- Holds bearing, gear and motor of a robot's shoulder joint in its shell.
- Datum z = 0: underside of a shelf in the shell. The shelf is 5 mm thick, with an 80 mm bore and eight 4.5 mm holes on an 88 mm circle. Below it the shell's bore is 98 mm.
- Bearing outer ring with shim: 65 mm across, z = -8.3 to 2. A retainer presses it from below with twelve M3 screws on a 71 mm circle.
- Circular spline: 70 mm across, standing on z = 26.8, sixteen M3 screws on a 62 mm circle. A 70 mm plate lies on it from z = 34.3.
- Motor housing: meets this part at z = 36.1, four M2.5 screws on a 75 mm circle.
- A 46 mm disc and a 51 mm gear cup enter from above.
- Eight M4 screws on the 88 mm circle, heads 7 mm, are driven past this part.
- Peak torque: 107 N·m.
- 600 a year.

Gear and motor must pass through an 80 mm hole, yet the joint is held outside it. Eight lugs under the shelf do this: each is 9 mm wide and tapped M4, and the screws come down from the open side. The gaps between lugs let the other screws and their driver pass.

I turn the housing from 6061-T6 tube, mill the lugs and anodise it. Bearing seat and spline seat share one axis. The bearing's seat is 10.27 mm deep, so ring and shim stand out 0.03 mm and the retainer nips them. A 54 mm throat under the spline passes disc and cup.

Between lugs and spline the outside is turned down to a 65 mm waist with a 2.5 mm wall, which saves about 64 g. All the gear's torque crosses it: 107,000 × 32.5 / 480,000 = 7 MPa in shear. The spline's threads end blind, 6.3 mm deep, because this waist lies under them. The 5 mm rim round the spline takes the motor's screws at its middle.

The model, in build123d:

```python
"""Heavy gear housing. The shelf's underside, z = 0 in the brief, lies at z = 18 here; up is the same."""

from collections import namedtuple
from dataclasses import dataclass, replace
from build123d import *

Thread = namedtuple("Thread", "pitch clear head key")
THREADS = {2: Thread(0.4, 2.4, 3.8, 1.5), 2.5: Thread(0.45, 2.7, 4.5, 2), 3: Thread(0.5, 3.4, 5.5, 2.5), 4: Thread(0.7, 4.5, 7, 3), 5: Thread(0.8, 5.5, 8.5, 4), 6: Thread(1, 6.6, 10, 5)}
SLIP = 0.04  # play of a pilot, taken off the shaft
LEAD_IN = 0.4
FLANGE_T = 4
RETAINER_Z, RETAINER_SCREWS = FLANGE_T + 0.5, 12
ROLLER_TOP = 20
ROLLER_W = 10
SHIM_T = 0.3
ROLLER_Z = ROLLER_TOP - SHIM_T - ROLLER_W
OUTER_NIP = 0.03
HOUSING_Z = ROLLER_Z + OUTER_NIP
SHELF_Z, SHELF_T = 18, 5
LUGS, LUG_START, LUG_T, LUG_ROOT_R = 8, 22.5, SHELF_Z - ROLLER_Z, 3.2
CLAMP_PASS = 0.5  # least room round the clamp disc on its way in
SPLINE_SEAT_T = 8
PLATE_T = 3.6
BEARING_W = 5
MOTOR_BACK_T = 4.5
MOTOR_SCREW_START = 67.5
SLEEVE_Z = 9
WIRE_TUBE_Z = SLEEVE_Z + 0.5
STAY_H = 8
STAY_T = 1.2
TUBE_PROUD = 0.3
STAR_T = 2
CLUTCH_WASHER_T = 0.8
DISC_T = 0.4
DISC_H = 0.65
NUT_FLANGE = 0.8
NUT_SPIGOT = 0.5
MAGNET_T = 1.7
MAGNET_GAP = 1.3
NUT_H = NUT_FLANGE + MAGNET_T
HUB_H = 6
HUB_LIP = 0.5
BOARD_T = 1.6
WALL = 3


@dataclass(unsafe_hash=True)
class Size:
    """A size of joint: its shell, its bought parts, and the stack of heights that follows from them."""
    name: str
    shell_r: float
    cap_seam: float  # middle of the slanted seam above the branch's axis
    cap_top: float
    cap_screw_r: float
    cap_screws: tuple
    screw: float  # thread of the output and lug screws
    screw_r: float
    screw_start: float
    pilot_r: float
    core_r: float  # bore of the shell's shelf, through which the module passes
    roller_bore: float
    roller_od: float
    retainer_r: float
    retainer_screw: float
    seal_bore: float
    seal_od: float
    gear: str
    torque: tuple  # of the gear, rated and repeated peak, N m
    spline_od: float
    spline_w: float
    spline_screws: int
    spline_screw_r: float
    pitch_d: float
    cup_l: float
    cup_boss: float
    cup_boss_t: float
    cup_bore: float
    cup_screw: float
    cup_screws: int
    cup_screw_r: float
    clamp_t: float
    inner_nip: float  # it bends the clamp disc to 10 kN in the large size and 9 in the heavy one; the peak tilting moments ask for 8.2 and 5.3
    motor_torque: float
    amps: tuple  # in a phase at the gear's rated and peak torque
    springs: int  # nested disc springs of the brake's clutch
    motor_flange_t: float
    barrel_r: float  # of the motor housing behind its flange
    standoff_r: float
    standoff_h: float
    stack: float
    winding: float
    winding_rim: float
    stator_bore: float
    rotor_bore: float
    plugs: tuple  # x, y and turn of the sockets for the bus through the bore, the bus to the branch, the motor, the brake and the fused bus to the wrist

    def __post_init__(self):
        self.room_r = self.shell_r - WALL
        self.neck_r = self.shell_r - 1  # of the link that the output carries
        self.flange_r = self.room_r - 0.5
        self.retainer_screw_r = self.roller_od / 2 + self.retainer_screw
        self.retainer_seat_z = RETAINER_Z + self.retainer_screw  # the heads lie flush
        self.retainer_pocket = 2 * self.retainer_screw
        self.lug_w = 2 * self.screw + 1
        self.gear_r = self.spline_od / 2  # the stator is as large
        self.wide = self.spline_od > self.roller_od  # gear and motor fill the shelf's bore
        self.motor_flange_r = self.core_r if self.wide else self.gear_r + 7.5
        self.motor_screw_r = self.motor_flange_r - 2.5
        self.cup_room_r = round(self.pitch_d / 2 + 1.2)
        self.clamp_r = self.roller_bore / 2 + 3
        self.throat_r = max(self.cup_room_r, self.clamp_r + CLAMP_PASS)  # bore under the circular spline, through which clamp disc and cup go in
        self.cup_z = ROLLER_TOP + self.clamp_t
        self.plate_z = self.cup_z + self.cup_l
        self.spline_z = self.plate_z - self.spline_w
        self.motor_z = self.plate_z + PLATE_T / 2  # face between gear and motor housing; the front bearing begins here
        self.stack_z = self.plate_z + 8 + self.winding
        self.winding_z = self.stack_z + self.stack + self.winding  # rear end of the windings
        self.rear_z = self.winding_z + 1  # rear bearing
        self.back_z = self.rear_z + MOTOR_BACK_T
        self.clutch_z = self.rear_z + BEARING_W
        self.board_z = self.back_z + self.standoff_h
        self.shaft_top = self.board_z - MAGNET_GAP
        self.nut_z = self.shaft_top - NUT_H
        self.nut_seat_z = self.nut_z - NUT_SPIGOT
        self.star_z = self.nut_z - DISC_H - (self.springs - 1) * DISC_T - CLUTCH_WASHER_T - STAR_T
        self.brake_shim_t = self.star_z - CLUTCH_WASHER_T - self.clutch_z
        self.board_r = self.roller_od / 2 + 4.5
        self.lead_r = self.gear_r - 5
        self.hub_z = self.board_z + BOARD_T + MAGNET_GAP
        self.sleeve_top = self.hub_z + HUB_H - HUB_LIP
        self.stay_z = self.board_z + BOARD_T + STAY_H
        self.wire_tube_l = self.stay_z + STAY_T + TUBE_PROUD - WIRE_TUBE_Z


LARGE = Size("Large", shell_r=52, cap_seam=35, cap_top=63, cap_screw_r=45, cap_screws=(45, 135, 225, 315), screw=4, screw_r=44, screw_start=30, pilot_r=37, core_r=40,
             roller_bore=40, roller_od=65, retainer_r=39, retainer_screw=3, seal_bore=50, seal_od=58,
             gear="17, high torque", torque=(31, 70), spline_od=60, spline_w=6.5, spline_screws=12, spline_screw_r=27, pitch_d=43.2,
             cup_l=28, cup_boss=27.2, cup_boss_t=3.6, cup_bore=11, cup_screw=5, cup_screws=6, cup_screw_r=9.5, clamp_t=3.5, inner_nip=0.09,
             motor_torque=0.5, amps=(4.3, 9.6), springs=2, motor_flange_t=3, barrel_r=32, standoff_r=26, standoff_h=11, stack=10, winding=4.5, winding_rim=1.8, stator_bore=43, rotor_bore=33,
             plugs=((21, -9, 0), (21, 7, 0), (-4.3, 31.5, 0), (-9, -23, 90), (30.5, -4, 90)))
HEAVY = replace(LARGE, name="Heavy",  # J2: a stronger gear and motor in the large shell
                gear="20, high torque", torque=(52, 107), spline_od=70, spline_w=7.5, spline_screws=16, spline_screw_r=31, pitch_d=50.8,
                cup_l=28.8, cup_boss=32, cup_boss_t=4.2, cup_bore=16, cup_screws=8, cup_screw_r=12, inner_nip=0.04,
                motor_torque=0.75, amps=(6.2, 13), springs=3, motor_flange_t=26, barrel_r=35, winding=5, winding_rim=2, stator_bore=51, rotor_bore=40)


def polar(radius, angle, z=0):
    return Rot(0, 0, angle) * Pos(radius, 0, z)


FLIP = Rot(180, 0, 0)
DOWN = (Align.CENTER, Align.CENTER, Align.MAX)
Holes = namedtuple("Holes", "places d depth tap ream sink", defaults=(0, False, 0))


def around(radius, count, z=0, start=0, flip=False):
    return [polar(radius, start + k * 360 / count, z) * (FLIP if flip else Pos()) for k in range(count)]


def drill(groups):
    for holes in groups:
        with Locations(*holes.places):
            Cylinder((holes.d - (THREADS[holes.d].pitch if holes.tap else 0)) / 2, holes.depth, align=DOWN, mode=Mode.SUBTRACT)
            if holes.tap:
                Cylinder(holes.d / 2, holes.tap, align=DOWN, mode=Mode.SUBTRACT)
            if holes.sink:
                Cone(0, holes.sink / 2, holes.sink / 2, align=DOWN, mode=Mode.SUBTRACT)


def chamfered(points):
    """A closed outline whose corners (r, z, chamfer) are broken."""
    out = []
    for before, corner, after in zip(points[-1:] + points, points, points[1:] + points[:1]):
        here = Vector(*corner[:2])
        ends = [here + (Vector(*other[:2]) - here).normalized() * corner[2] for other in (before, after)] if len(corner) > 2 else [here]
        out += [(end.X, end.Y) for end in ends]
    return out


def turn(outside, inside, mode=Mode.ADD):
    """Revolves the section between two contours (r, z), each given with z rising."""
    with BuildSketch(Plane.XZ) as section:
        Polygon(*chamfered(outside + inside[::-1]), align=None)
    revolve(section.sketch, Axis.Z, mode=mode)


def retainer_screws(s, z):
    return around(s.retainer_screw_r, RETAINER_SCREWS, z, LUG_START, flip=True)


def gear_housing_section(s):
    core, rim, seat = s.core_r - SLIP / 2, s.motor_flange_r - SLIP / 2, s.roller_od / 2
    pilot_top, shoulder_z = SHELF_Z + SHELF_T, s.spline_z - SPLINE_SEAT_T
    flange_z = shoulder_z if s.wide else s.motor_z - 8
    return ([(s.flange_r, HOUSING_Z), (s.flange_r, SHELF_Z), (core, SHELF_Z), (core, pilot_top), (seat, pilot_top), (seat, flange_z), (rim, flange_z), (rim, s.motor_z, LEAD_IN)],
            [(seat, HOUSING_Z, 0.3), (seat, ROLLER_TOP), (seat - 2.5, ROLLER_TOP), (seat - 2.5, shoulder_z), (s.throat_r, shoulder_z),
             (s.throat_r, s.spline_z), (s.gear_r, s.spline_z), (s.gear_r, s.motor_z, 0.3)])


def gear_housing_holes(s):
    spline_tap = SPLINE_SEAT_T + (-1.7 if s.wide else 1)  # blind where the waist lies under the screws
    return [Holes(around(s.screw_r, LUGS, HOUSING_Z, LUG_START, flip=True), s.screw, LUG_T + 3, LUG_T + 1.5),
            Holes(retainer_screws(s, HOUSING_Z), s.retainer_screw, 8, 6.8),
            Holes(around(s.spline_screw_r, s.spline_screws, s.spline_z), 3, spline_tap + 0.9, spline_tap),
            Holes(around(s.motor_screw_r, 4, s.motor_z, MOTOR_SCREW_START), 2.5, 10, 9)]


def lug_outline(s):
    """The lugs of a gear housing; the output screws and their driver pass between them."""
    with BuildSketch() as star:
        Circle(s.core_r)
        with PolarLocations(s.screw_r, LUGS, LUG_START):
            Rectangle(2 * (s.flange_r + 2 - s.screw_r) + 4, s.lug_w)
        fillet(star.vertices().filter_by(lambda v: Vector(v).length < s.core_r + 0.1), LUG_ROOT_R)
    return star.sketch


s = HEAVY

with BuildPart() as housing:
    turn(*gear_housing_section(s))
    extrude(lug_outline(s), s.motor_z, mode=Mode.INTERSECT)
    drill(gear_housing_holes(s))

result = housing.part
```
